In this servo the second reduction gear turns right above the motor, round a fixed plastic tower that holds its pin. You have the wheel; a separate steel pinion is pressed into its top and carries the pair on the pin.

z 0 is the lower face of the wheel's teeth, on its own axis. The tower is 6.4 mm across up to z 1.4, then 4.2 mm up to z 4.3. The pinion's plain stub is 3.225 mm in diameter, from z 4.3 to 6.4, where its shoulder begins. The driving pinion has 12 teeth, module 0.3, 20 degrees, shift +0.3, on an axis 9 mm away, and covers z -0.4 to 1.9. The ratio is 4:1. Above z 1.9 a 6.6 mm pinion turns on that same axis, and another wheel passes over at z 6.8.

Stall torque is 0.2 N m, at 835 rpm when running free, in grease. 20,000 a year.

The tower stands where a hub would be, so the wheel becomes a hat: teeth round the brim, the pinion held in the crown.

4:1 gives 48 teeth, with a shift of -0.3 to keep the 9 mm centres. The toothed rim is 1.5 mm wide and carries 0.2 N m / 7.2 mm = 28 N. The hat is 8.6 mm outside and 7 mm inside, which leaves 0.3 mm round the tower and a 0.8 mm wall. Its ceiling is at z 4.5, 0.2 above the tower, so only the pinion's end rubs there.

The crown is 1.9 mm thick with a 3.2 mm bore, 0.025 tight on the stub. A 0.15 mm chamfer at the top leads the stub in. The outer edge is chamfered 0.3, and the top at z 6.4 passes the next wheel by 0.4.

It is 16MnCr5, turned in two chuckings because it is hollow from below, then hobbed and case-hardened for wear. The bore is ground last, since hardening would spoil so fine a press fit.

The part in build123d (millimetres):

```python
"""Second wheel. The hat that covers the deck's tower."""

import math
from build123d import *

LEAD_IN = 0.3
STAGE_1 = (0.3, 10, 50, 0.4, 1, 0.06)
STAGE_2 = (0.3, 12, 48, 0.3, 1.5, 0.04)
STAGE_4 = (0.4, 14, 40, 0.3, 4.5, 0.025)
TOPPING = 0.1  # of the module, off the tips of teeth that are shifted outward: it leaves lands of 0.45 modules


def wheel_of(stage):
    return stage[0], stage[2], -stage[3], stage[5]


def tip_diameter(module, teeth, shift, backlash=0):
    return module * (teeth + 2 + 2 * shift - (2 * TOPPING if shift > 0 else 0))


DECK_TOP = 1
FACE_GAP = 0.4
GEAR_1_Z = DECK_TOP + 0.3
WHEEL_2_Z = LOWER_BEARING_Z = GEAR_1_Z + STAGE_1[4] + FACE_GAP
GEAR_3_Z = OUTPUT_Z = WHEEL_2_Z + STAGE_2[4] + FACE_GAP
HAT_TOP = OUTPUT_TOP = OUTPUT_Z + STAGE_4[4]
STUB_2 = 3.2
SMALL_LEAD_IN = 0.15
HAT_D, HAT_BORE, HAT_CEILING = 8.6, 7, 7.2
ON_BASE = (Align.CENTER, Align.CENTER, Align.MIN)


def polar(r, radians):
    return r * math.cos(radians), r * math.sin(radians)


def tooth_outline(module, teeth, shift, backlash):
    """20 degree involute teeth, the first on +X."""
    alpha = math.radians(20)
    pitch_r = module * teeth / 2
    base_r, root_r = pitch_r * math.cos(alpha), pitch_r - module * (1.25 - shift)
    tip_r = tip_diameter(module, teeth, shift) / 2
    thickness = module * (math.pi / 2 + 2 * shift * math.tan(alpha)) - backlash

    def half_angle(r):
        roll = math.acos(min(base_r / r, 1))
        root_fillet = 0.2 * module / r if r == root_r else 0
        return thickness / (2 * pitch_r) + math.tan(alpha) - alpha - math.tan(roll) + roll + root_fillet

    radii = [root_r + (tip_r - root_r) * share for share in (0, 0.12, 0.3, 0.5, 0.75, 1)]
    step = 2 * math.pi / teeth
    with BuildSketch(mode=Mode.PRIVATE) as outline:
        with BuildLine():
            for middle in (k * step for k in range(teeth)):
                rising = [polar(r, middle - half_angle(r)) for r in radii]
                falling = [polar(r, middle + half_angle(r)) for r in reversed(radii)]
                Spline(*rising)
                ThreePointArc(rising[-1], polar(tip_r, middle), falling[0])
                Spline(*falling)
                ThreePointArc(falling[-1], polar(root_r, middle + step / 2), polar(root_r, middle + step - half_angle(root_r)))
        make_face()
    return outline.sketch


def half_section(points):
    """A turned piece's half section, (radius, z), to revolve about Z."""
    with BuildSketch(Plane.XZ, mode=Mode.PRIVATE) as section:
        with BuildLine():
            Polyline(*points, close=True)
        make_face()
    return section.sketch


def lead_in(bore, z, way):
    """The cone that chamfers a bore's mouth at z; the bore runs that way from it."""
    return half_section([(0, z), (bore / 2 + SMALL_LEAD_IN, z), (bore / 2, z + way * SMALL_LEAD_IN), (0, z + way * SMALL_LEAD_IN)])


with BuildPart() as wheel:
    extrude(tooth_outline(*wheel_of(STAGE_2)), amount=STAGE_2[4])
    Cylinder(HAT_D / 2, HAT_TOP - WHEEL_2_Z, align=ON_BASE)
    chamfer(wheel.edges().group_by(Axis.Z)[-1], LEAD_IN)
    Cylinder(HAT_BORE / 2, HAT_CEILING - WHEEL_2_Z, align=ON_BASE, mode=Mode.SUBTRACT)
    Hole(STUB_2 / 2)
    revolve(lead_in(STUB_2, HAT_TOP - WHEEL_2_Z, -1), Axis.Z, mode=Mode.SUBTRACT)

result = wheel.part
```
